A hollow shaft that reverses often, at up to 333 rpm, needs a nut to clamp a hub and the inner rings of two preloaded bearings against a shoulder. The shaft ends in an M50 x 1.5 thread that runs 12 mm out from the hub's face. Around it the steel hub forms a well 72 mm across and at least 12 mm deep, so tools reach the nut only from the end, and it should not stand out of the well. It must not work loose in either direction, yet must come off for a bearing change. Eighty are needed each year.

This is a plain ring turned from C45 and blackened: M50 x 1.5 inside, 68 mm outside, 11 mm wide. That leaves 2 mm to the well's wall all round and at least 1 mm at its mouth.

The well rules out flats for an open spanner and radial locking screws, because neither can be reached. Everything therefore works from the end face. Four 4 mm holes on a 59 mm circle take a pin spanner.

Between them, two M4 threads run right through, opposite each other on the same circle. Set screws in them bear on the hub and push the nut outward, which jams its thread against the shaft's. The friction acts the same whichever way the shaft turns, and backing the screws off frees the nut without damage.

CAD program (build123d, mm):

```python
"""Trunnion nut."""

import math
from build123d import *

BIG_NUT = dict(thread=50, od=68, width=11, pin=4, pcd=59, pins=(0, 90, 180, 270), scale_screws=0)


def polar(d, angles):
    return [(d / 2 * math.cos(math.radians(a)), d / 2 * math.sin(math.radians(a))) for a in angles]


def circle_of(d, count, start=0):
    return polar(d, [start + k * 360 / count for k in range(count)])


def under(z):
    """The plane at z that looks down, with x kept."""
    return Plane(origin=(0, 0, z), x_dir=(1, 0, 0), z_dir=(0, 0, -1))


def chamfered(outline):
    """(radius, z) corners of an outline of (diameter, z) or (diameter, z, chamfer)."""
    flat, out = [Vector(p[0] / 2, p[1]) for p in outline], []
    for k, p in enumerate(outline):
        ends = [flat[k] + (flat[j % len(flat)] - flat[k]).normalized() * p[2] for j in (k - 1, k + 1)] if len(p) > 2 else [flat[k]]
        out += [(v.X, v.Y) for v in ends]
    return out


def half_section(outline):
    return Plane.XZ * Face(Wire.make_polygon(chamfered(outline)))


def ring(bore, od, z0, z1, edge=0.3):
    return [(bore, z0, edge), (od, z0, edge), (od, z1, edge), (bore, z1, edge)]


def holes(plane, points, d, depth):
    """Cutters for holes that go into a plane."""
    return [plane.location * Pos(*p) * Solid.make_cylinder(d / 2, depth, under(0)) for p in points]


def cut(*cutters):
    for group in cutters:
        add(group, mode=Mode.SUBTRACT)


def nut_outline(nut):
    return ring(nut["thread"], nut["od"], 0, nut["width"], 0.5)


def lock_holes(nut):
    """Two set screws bear on the hub and jam the nut's thread, whichever way the shaft turns."""
    return circle_of(nut["pcd"], 2, 45)


def nut_taps(nut):
    return lock_holes(nut) + circle_of(nut["pcd"], nut["scale_screws"])


nut = BIG_NUT

with BuildPart() as body:
    revolve(half_section(nut_outline(nut)), Axis.Z)
    cut(holes(Plane.XY.offset(nut["width"]), polar(nut["pcd"], nut["pins"]), nut["pin"], nut["width"]))  # for a pin spanner
    cut(holes(Plane.XY.offset(nut["width"]), nut_taps(nut), nut["pin"], nut["width"]))

result = body.part
```
